A rider's fingers pull this lever to work a cable drum brake. Datum: pivot axis at mid-height, x outboard along the handlebar, y away from it; mm.

- Pivot: 7.95 shank in a fork 7.2 wide, its floor 6.7 from the axis at the nearest. The ears are 15 high overall; their edge from (−12.7, 18.5) to (6.5, 13) is the rest stop.
- Cable: 2 mm wire, barrel nipple 8 × 10. The wire leaves through a guide at (−18, 20), its axis 22° to the bar and rising outboard. Fitted without tools; must not drop out.
- Grip: 30 diameter, axis at y −27.
- At least 14 of cable pull before the grip; 3 to 5 times the finger force.
- 200 N across the blade, 92 from the pivot, without permanent bending. Room for two gloved fingers; blunt free end.
- Muddy, wet, low cost. 100,000 a year.

The nipple's distance from the pivot settles the rest. At 28.5 mm a 35° pull draws about 15.5 mm of wire, and the force ratio runs from 3.4 to 3.9.

Die-cast A380 with powder coat suits the volume and gives blade, head and hollows in one shot. The pivot hole, nipple pocket and wire slot are then cut in one set-up.

The tongue is 6.9 mm thick, for 0.3 mm of side play before coating, and round at R6.3, so it clears the fork's floor by 0.4 mm at any angle. The 8.2 mm pocket opens downward. An entry slot lets the wire in, and a 2.5 mm slot at mid-height takes it round above a lip that traps it.

The blade dog-legs to a finger hollow about 60 mm long and ends in a 16 mm ball. Pockets 10.5 mm deep keep head and ball from being too thick to cast well.

The model, in FreeCAD:

```python
"""Lever. The origin is the pivot axis at mid-height; x runs along the lever, which at rest stands 30 degrees off the bar.

Only PIVOT and NOTCH are points of the perch, the bracket that carries the fork: x from the middle of its clamp, y from the bar's axis.
"""

import FreeCAD as App
import Part
from FreeCAD import Vector
from math import cos, degrees, radians, sin, tan

DRAFT, CORE_DRAFT = 2, 3
SMALL_R = 0.5
HEIGHT = 15  # perch arm and lever head
HOLLOW_DEPTH, HOLLOW_R = 10.5, 1.2  # pockets from below that keep the walls even
PIVOT = Vector(3.5, 27, 0)
PIVOT_D = 8
PIVOT_LEAD = 0.5
TONGUE_T = 6.9
NOTCH = Vector(-9.2, 45.5, 0)
LEVER_ANGLE = 30
FRONT = 34
BLADE = [  # sections: x, y of the inner edge; x, y of the outer edge; height; width of the rounding
    (1, -11.2, -45, FRONT, HEIGHT, 2),
    (5, -4.3, -28, FRONT, HEIGHT, 2),
    (9, 2.6, -12, FRONT, HEIGHT, 2),
    (12.5, 8.7, 2, FRONT, HEIGHT, 2),
    (16.5, 13.5, 14, FRONT, HEIGHT, 2),
    (23, 16.2, 25, FRONT, HEIGHT, 2),
    (31, 16.5, 33.5, FRONT, HEIGHT, 2),
    (37, 13.8, 39.5, 33.5, HEIGHT, 2),
    (44, 10.6, 46.5, 26.3, HEIGHT, 2.2),
    (54, 6.7, 56.5, 19.7, 15.2, 2.4),
    (66, 3.2, 68, 14.5, 15.6, 2.6),
    (79, 1.4, 80, 10.9, 16, 2.8),
    (92, 1.1, 92, 9, 16, 2.8),
    (105, 2.1, 104.5, 8.2, 15.6, 2.6),
    (116, 3.6, 115, 8.6, 14.8, 2.2),
    (125.5, 5.2, 123.5, 10.4, 14, 2.2),
    (132.5, 7.2, 129, 12.8, 12, 2.4),
    (135.5, 10.5, 132, 15, 6, 2.2),
]
BALL, BALL_D, BALL_BLEND = (130.5, 14.5), 16, 2
BALL_HOLLOW_D = 6.5  # cored from below against sinking, with a rounded mouth
SHOULDER_END, LEVER_NOSE = (14, 7), [(2.8, 40), (-1.2, 28)]
TONGUE_R, TONGUE_ARC = 6.3, 140  # round about the pivot, so it clears the fork's floor at any pull
TONGUE_BACK = [(-1.9, 19.5), (-TONGUE_R, 10)]
NIPPLE_D, NIPPLE_L = 8.2, 11  # pocket for the standard 8 mm barrel nipple, up to 10 long
NIPPLE = (7.5, 27.5)  # its arc straddles the guide's axis, and draws 15.5 mm of wire in a full squeeze
WIRE_SLOT_W, WIRE_SLOT_CENTRE, WIRE_SLOT_R = 2.5, (-7, 41.5), 20
LEVER_HOLLOW = [(8.5, 17), (12, 13), (20, 18.5), (31, 20), (50, 12), (66, 6.5), (82, 4),
                (82.5, 8), (67, 11.5), (51, 19.5), (37, 30), (15.5, 30), (15.5, 22)]  # cored from below


def on_lever(point):
    """A point of the perch in the lever's own frame, with the lever at rest."""
    return App.Rotation(Vector(0, 0, 1), -LEVER_ANGLE).multVec(point - PIVOT)


def real_edges(shape):
    """The edges of a shape, without the points at the tips of cones and the poles of spheres."""
    return [e for e in shape.Edges if not e.Degenerated]


def drafted(corners, z, height, taper, round_end=False):
    """A solid on a counterclockwise outline, whose walls lean in and turn about the inner corners.

    With a round end, an arc about the pivot closes the outline.
    """
    up = Vector(0, 0, 1)
    rise, lean = up * height, height * tan(radians(taper))
    corners = [Vector(x, y, z) for x, y in corners]
    sides = list(zip(corners, corners[1:] + corners[:1]))
    if round_end:
        sides.pop()
    inward = [up.cross(end - start).normalize() for start, end in sides]

    faces, top_starts, top_ends = [], [], []
    for i, (start, _) in enumerate(sides):
        corner, before, after = sides[i - 1][1], inward[i - 1], inward[i]
        is_arc = round_end and i == 0
        if not is_arc and before.cross(after).z > 0:
            top = corner + rise + (before + after) * (lean / (1 + before.dot(after)))
            top_ends.append(top)
            top_starts.append(top)
        else:
            top_ends.append(corner + rise + before * lean)
            top_starts.append(start + rise + after * lean)
            centre, axis = (Vector(0, 0, z), up) if is_arc else (corner, up * -1)
            line = Part.LineSegment(corner, top_ends[-1]).toShape()
            faces.append(line.revolve(centre, axis, degrees(before.getAngle(after))))
    for i, (start, end) in enumerate(sides):
        top_end = top_ends[(i + 1) % len(sides)]
        faces.append(Part.Face(Part.makePolygon([start, end, top_end, top_starts[i], start])))

    caps = []
    for level in (z, z + height):
        rim = [
            e for face in faces for e in real_edges(face)
            if all(abs(v.Z - level) < 1e-6 for v in e.Vertexes)
        ]
        caps.append(Part.Face(Part.Wire(Part.sortEdges(rim)[0])))
    shell = Part.makeCompound(faces + caps)
    shell.sewShape()
    return Part.makeSolid(shell)


def hollow(corners):
    """A drafted pocket from below, which keeps a casting's walls even."""
    pocket = drafted(corners, -HEIGHT / 2 - 1, HOLLOW_DEPTH + 1, CORE_DRAFT)
    return pocket.makeFillet(HOLLOW_R, [e for e in real_edges(pocket) if e.CenterOfMass.z > -HEIGHT / 2])


def pivot_lead(top):
    """The countersink that leads the pivot bolt into a face at that height."""
    return Part.makeCone(
        PIVOT_D / 2 + PIVOT_LEAD, PIVOT_D / 2 - PIVOT_LEAD, 2 * PIVOT_LEAD,
        Vector(0, 0, top), Vector(0, 0, -1),
    )


def faired(rows):
    """Twice as many rows, on smooth curves that never overshoot the given ones."""
    out = [rows[0]]
    for before, row, after in zip(rows, rows[1:], rows[2:]):
        out += [[(a + b) / 2 for a, b in zip(before, row)], [(a + 6 * b + c) / 8 for a, b, c in zip(before, row, after)]]
    return [*out, [(a + b) / 2 for a, b in zip(*rows[-2:])], rows[-1]]


def bezier(poles):
    curve = Part.BezierCurve()
    curve.setPoles(poles)
    return curve.toShape()


def blade_section(x0, y0, x1, y1, height, rounding):
    """Upper half of the blade: a flat top, and crowned flanks that lean in from the parting line."""
    across, top = Vector(x1 - x0, y1 - y0, 0), height / 2
    half, lean = across.Length / 2, top * tan(radians(DRAFT))
    middle = Vector((x0 + x1) / 2, (y0 + y1) / 2, 0)
    across.normalize()

    def at(u, z):
        return middle + across * u + Vector(0, 0, z)

    outer = [at(half, 0), at(half - lean, 0.85 * top), at(half - lean, top), at(half - rounding, top)]
    inner = [at(rounding - half, top), at(lean - half, top), at(lean - half, 0.85 * top), at(-half, 0)]
    return Part.Wire([
        bezier(outer),
        Part.LineSegment(outer[-1], inner[0]).toShape(),
        bezier(inner),
        Part.LineSegment(inner[-1], outer[0]).toShape(),
    ])


def ball_hollow():
    cone = Part.makeCone(
        BALL_HOLLOW_D / 2, BALL_HOLLOW_D / 2 - HOLLOW_DEPTH * tan(radians(CORE_DRAFT)), HOLLOW_DEPTH,
        Vector(*BALL, -BALL_D / 2), Vector(0, 0, 1),
    )
    return cone.makeFillet(HOLLOW_R, [max(cone.Edges, key=lambda e: e.CenterOfMass.z)])


def lever_body():
    """The lever's outer shape: blade, ball, head and tongue."""
    notch, far = on_lever(NOTCH), 2 * BALL[0]
    end, along = radians(180 + TONGUE_ARC), radians(TONGUE_ARC - 90)
    eye_end = (TONGUE_R * cos(end), TONGUE_R * sin(end))
    plan = drafted(  # nose and tongue
        [
            eye_end,
            (eye_end[0] + TONGUE_R * cos(along), eye_end[1] + TONGUE_R * sin(along)),
            (far, 0), (far, LEVER_NOSE[0][1]), *LEVER_NOSE, *TONGUE_BACK, (-TONGUE_R, 0),
        ],
        0, HEIGHT, DRAFT, round_end=True,
    )
    beyond = notch + (notch - Vector(*SHOULDER_END, 0)) * 0.5
    cheeks = drafted(  # room for the ears; its wall is the shoulder that rests on them
        [(beyond.x, beyond.y), (-20, 0), (0, -20), (20, -20), SHOULDER_END],
        TONGUE_T / 2, HEIGHT / 2, -DRAFT,
    )
    cheeks = cheeks.makeFillet(
        SMALL_R, [e for e in real_edges(cheeks) if e.CenterOfMass.z < TONGUE_T / 2 + 0.1]
    )
    blade = Part.makeLoft([blade_section(*row) for row in faired(BLADE)], True, False, False, 8)
    body = blade.common(plan).cut(cheeks)
    body = body.makeFillet(SMALL_R, [
        e for e in real_edges(body)
        if e.CenterOfMass.z > HEIGHT / 2 - 0.1
        and e.CenterOfMass.x < SHOULDER_END[0]
        and e.CenterOfMass.y < FRONT - 3
    ])
    body = body.fuse(body.mirror(Vector(0, 0, 0), Vector(0, 0, 1)))

    ball = Part.makeSphere(BALL_D / 2)
    ball.rotate(Vector(0, 0, 0), Vector(1, 0, 0), 90)  # keeps the seam and the poles clear of the blade
    ball.translate(Vector(*BALL, 0))
    body = body.fuse(ball)
    body = body.makeFillet(BALL_BLEND, [
        e for face in body.Faces if isinstance(face.Surface, Part.Sphere)
        for e in real_edges(face) if isinstance(e.Curve, Part.BSplineCurve)
    ])
    body = body.cut(ball_hollow())
    bottom = Vector(*BALL, -BALL_D / 2)
    mouth = min(real_edges(body), key=lambda e: (e.CenterOfMass - bottom).Length)
    return body.makeFillet(HOLLOW_R, [mouth])


def entry_slot():
    """Lets the wire in from below, from the nipple pocket to the front edge."""
    top = WIRE_SLOT_W / 2
    bottom = top + HEIGHT * tan(radians(CORE_DRAFT))
    x, y = NIPPLE
    outline = Part.makePolygon([
        Vector(x - top, y, 0), Vector(x - bottom, y, -HEIGHT),
        Vector(x + bottom, y, -HEIGHT), Vector(x + top, y, 0), Vector(x - top, y, 0),
    ])
    return Part.Face(outline).extrude(Vector(0, FRONT / 2, 0))


pivot_hole = Part.makeCylinder(PIVOT_D / 2, 2 * HEIGHT, Vector(0, 0, -HEIGHT))
nipple_pocket = Part.makeCylinder(NIPPLE_D / 2, HEIGHT, Vector(*NIPPLE, NIPPLE_L / 2 - HEIGHT))
wire_slot = Part.makeCylinder(WIRE_SLOT_R, WIRE_SLOT_W, Vector(*WIRE_SLOT_CENTRE, -WIRE_SLOT_W / 2))

lever = (
    lever_body()
    .cut(hollow(LEVER_HOLLOW))
    .cut(entry_slot())
    .cut(pivot_lead(TONGUE_T / 2))
    .cut(pivot_hole)
    .cut(nipple_pocket)
    .cut(wire_slot)
)

result = lever
Part.show(result)
```
